- Keeps dust out between a robot's connector box and the steel plate that closes it.
- Box: milled face with an opening of 196 x 134 mm, corner radius 30.
- Plate: 220 x 156 mm, corner radius 12, 5 mm thick, painted.
- Four M6 screws on 190 x 136 mm pull the plate down. All sizes are about one centre.
- Cables pass through the opening, so it must stay clear.
- The plate comes off for service and goes back on the same seal.
- IP50, 0 to 45 °C, traces of oil and grease.
- 1,000 a year.

Four screws up to 190 mm apart press unevenly, so the seal must be soft enough to follow the gap. NBR stands oil and the temperature range, but solid sheet, 1.5 mm thick, is too hard. To press it by a fifth takes about 1 MPa, or 10.5 N on each millimetre of the top and bottom bands, and that would bow the 5 mm plate by about 1 mm between the screws. Its squeeze is only 0.3 mm, so halfway between them it would lie slack and could let dust in. The seal is therefore closed-cell NBR sponge, 2 mm thick. That takes about 0.05 MPa, and the plate then bows by only 0.05 mm. A steel-rule die cuts the whole shape in one stroke.

The sponge is pressed from 2 mm to 1.6. Four steel M6 washers, 12 mm across and 1.6 thick, lie in its screw holes and stop the plate there, so that the screws can be tightened firmly. That fifth takes up the plate's bow and the unevenness of paint and milling. The washers are asked of the plate's designer, to be listed with its screws.

The window matches the box's opening. The outside is 219 x 155 mm, half a millimetre inside the plate's edge, so no rubber shows. This leaves a band 11.5 mm wide at the sides and 10.5 at top and bottom. The screw holes are 12 mm wide, to hold the washers. They lie in the wide corners, where at least 3.5 mm of rubber surrounds them.

The model, in CadQuery:

```python
"""Plate gasket."""

import cadquery as cq

BOX_WIDE = 220
BOX_WINDOW = (196, 134, 30)
GASKET = 2  # closed-cell NBR sponge, pressed to 1.6
PANEL_HIGH = 156

PANEL_HOLES = (190, 136)

wide, high, corner = BOX_WINDOW
window = cq.Workplane("XY").rect(wide, high).extrude(GASKET).edges("|Z").fillet(corner)

gasket = (
    cq.Workplane("XY")
    .rect(BOX_WIDE - 1, PANEL_HIGH - 1)
    .extrude(GASKET)
    .edges("|Z")
    .fillet(12)
    .cut(window)
)

# each holds an M6 washer that stops the plate
washer_holes = (
    cq.Workplane("XY")
    .rect(*PANEL_HOLES, forConstruction=True)
    .vertices()
    .circle(12 / 2)
    .extrude(GASKET)
)

result = gasket.cut(washer_holes)
```
